This panel closes the sloping underside of a button pod on a machine's front wall, and keeps fingers and splashes away from the switch contacts inside. It fits between two polypropylene cheeks whose inner faces are 183 mm apart. From the pod's lowest line on the wall, its outer face must lean outward by 80 mm in 146 mm of height, flush with the cheeks' edges. Above, it meets the underside of the pod's top, which is 9.5 mm thick; that top's upper face starts on the wall 202 mm above the lowest line and falls 35° outward. All joints are to be closed and wipeable. It bears no load beyond a hand's touch. One pod a machine has this width, so 20 are needed a year.

A flat strip with two angled ends does this job, so I saw it from 9.5 mm PP sheet. PP welds by hot gas to the PP cheeks, and a saw set to two angles is enough for 20 a year.

The strip is 183 mm wide, to fill the space between the cheeks. Its outer face is 156 mm long. The upper end is cut 6.3° off square, so that it lies flat against the underside of the top.

The lower end runs out on the wall at a sharp angle. A cut to match the wall exactly would be 61.3° off square; I make it 60°. The inner edge then touches the wall, and a gap opens to about 0.4 mm at the outside, where the weld can enter its root.

The buttons are mounted above, so the apron has no openings.

CAD program (OpenSCAD, mm):

```openscad
// Left pod apron, drawn lying flat on its outer face.
// x runs from the pod's left side. The pod's lowest line on the wall is at y = 0, z = 0, and the upper end points to -y.

$fn = 96;

THIN_WALL = 9.5;  // 3/8 inch PP sheet
LEFT_POD_X = [6, 208];
POD_HEIGHT = 202;
POD_REACH = 80;
POD_ANGLE = 35;
POD_SCARF = 60;  // the apron's lower end, which leaves a root gap for its weld

function size(limits) = limits[1] - limits[0];

belly_rise = POD_HEIGHT - POD_REACH * tan(POD_ANGLE);
belly_length = norm([POD_REACH, belly_rise]);
tip_angle = POD_ANGLE + atan2(belly_rise, POD_REACH);  // between roof and belly

heel = THIN_WALL * belly_rise / POD_REACH;

// The upper end lies against the underside of the roof sheet.
function roof_end(z) = -belly_length + THIN_WALL / sin(tip_angle) + z / tan(tip_angle);

// The lower end is scarfed back from the heel.
function scarf_end(z) = -heel + (THIN_WALL - z) * tan(POD_SCARF);

translate([THIN_WALL, 0, 0])
    rotate([90, 0, 90])
        linear_extrude(height = size(LEFT_POD_X) - 2 * THIN_WALL)
            polygon([
                [roof_end(0), 0],
                [scarf_end(0), 0],
                [scarf_end(THIN_WALL), THIN_WALL],
                [roof_end(THIN_WALL), THIN_WALL]
            ]);
```
